- A rice planter rests on three of these as they slide over soft mud and smooth it for the plants. 300 a year.
- Datum: front pivot pin, distances to the rear; heights from the sliding face.
- Two steel brackets, 98 wide and 84 long, sit on top, centred at 0 and 382 mm. Their feet are 37 mm above the sliding face, on 1 mm flanges of the fixings.
- Each has four M5 screws, 44 mm apart across and 60 along, reached from above only.
- Claws 18 mm wide dip into the mud 150 mm each side of the centre line, between 310 and 480 mm.
- A wheel turns ahead, and the floats come nearer to it as the planter is lifted: stay within 150 mm in front of the pin.
- Neighbouring floats are 600 mm away, centre to centre.
- Set down on hard ground, each carries 800 N. The rear bracket's pin brings them in; the front pin moves freely in an upright slot, 20 mm each way, and bears only at the slot's ends.
- Water, grit and sun.

It must float, slide and never rust, so I make it a closed hollow ski in HDPE. At 300 a year, rotational moulding suits: the mould is cheap and the hollow needs no core. It asks for an even wall, here 6 mm, and rounded edges of 12 mm.

The nose is 410 mm wide to carry the load and level the mud. Its sole curves up by 25 mm at the tip, so it rides over clods. Behind it the body narrows to 124 mm and passes between the claws, with 79 mm free on each side. It ends at 557 mm, beyond the planting zone.

The plan area is about 0.16 m², but on level hard ground all 800 N come in at the rear pin. Some 325 mm of the tail, 100 mm wide between its rounded edges and centred on that pin, then bear them with 25 kPa, which does the sole no harm.

Hard ground that is uneven sets the wall. On a hump the front pin meets the end of its slot, and the nose can take all 800 N. Round its bracket the top wall spans some 270 mm with nothing beneath. Taken as a round plate with a stiff middle 90 mm wide, a 4 mm wall would bend at 0.7 × 800 / 4² = 35 MPa, and HDPE yields at about 25 MPa. So the wall is 6 mm all round, which bends at 0.7 × 800 / 6² = 16 MPa. That takes some 0.7 kg more powder than 4 mm. A post from the top wall down to the sole would relieve the top wall too, but it would fully back the sole only where the hump lies right under it; the thicker wall strengthens both everywhere.

The body is 36 mm high, which puts the brackets at their height. Eight 9.5 mm holes in the top wall take rubber nuts that swell behind it. They need no access from inside and close the holes against water. To swell behind 6 mm they must reach 16 mm below their flange, 2 mm more than for a 4 mm wall; I ask this of the designer who picks them. M5 × 20 screws through the 3 mm brackets still reach that deep.

The part in build123d (millimetres):

```python
"""Float. x runs to the rear from a point 47 mm behind the front pivot pin, y to the right, z up from the sliding face."""

from build123d import *

UP, DOWN, BACK, AHEAD, RIGHT, LEFT = (Vector(v) for v in ((0, 0, 1), (0, 0, -1), (1, 0, 0), (-1, 0, 0), (0, 1, 0), (0, -1, 0)))
ON_BASE = (Align.CENTER, Align.CENTER, Align.MIN)
BEAM_AT = (1815, 445)
FLOAT_HIGH = 36
FLOAT_WALL = 6  # at 4 the top would yield round the front bracket, with the nose on a hump
FLOAT_SCREWS = ((-22, -30), (-22, 30), (22, -30), (22, 30))
WELL_HOLE = 9.5
FLOAT_PINS = (1768, 2150)


def place(at, z=UP, x=None):
    return Location(Plane(Vector(at), x_dir=x, z_dir=z))


def drill(d, depth, points, way=UP):
    """Holes in the piece that is being built."""
    with Locations(*[place(p, way) for p in points]):
        Cylinder(d / 2, depth, align=ON_BASE, mode=Mode.SUBTRACT)


def outline(points, r=0, inset=0):
    """A polygon with rounded corners."""
    clockwise = sum(a[0] * b[1] - a[1] * b[0] for a, b in zip(points, [*points[1:], points[0]])) < 0
    with BuildSketch() as sketch:
        Polygon(*(points[::-1] if clockwise else points), align=None)
        if r:
            fillet(sketch.vertices(), r)
        if inset:
            offset(amount=-inset)
    return sketch.sketch


def both_sides(half):
    return [*half, *[(x, -y) for x, y in half[::-1]]]


def float_form(inset=0):
    """A ski with a wide, upturned nose; the tail runs between two rows."""
    with BuildPart() as form:
        with BuildSketch(Plane.XZ):
            with Locations((-90, 180)):
                Circle(180 - inset)
                Circle(180 - FLOAT_HIGH + inset, mode=Mode.SUBTRACT)
                Rectangle(300, 300, align=Align.MAX, mode=Mode.INTERSECT)
            with Locations((-90, inset)):
                Rectangle(700, FLOAT_HIGH - 2 * inset, align=Align.MIN)
        extrude(amount=250, both=True)
        extrude(outline(both_sides([(-182, 205), (60, 205), (130, 62), (510, 62)]), 45, inset), 150, mode=Mode.INTERSECT)
        walls = [f for f in form.faces() if abs(f.normal_at().Z) < 0.01]
        seams = [e for f in walls for e in f.edges()]
        fillet([e for e in seams if sum(e.is_same(other) for other in seams) == 1], 12 - inset)
    return form.part


with BuildPart() as part:
    add(float_form())
    add(float_form(FLOAT_WALL), mode=Mode.SUBTRACT)
    drill(WELL_HOLE, FLOAT_WALL, [(pin - BEAM_AT[0] + x, y, FLOAT_HIGH) for pin in FLOAT_PINS for y, x in FLOAT_SCREWS], DOWN)

result = part.part
```
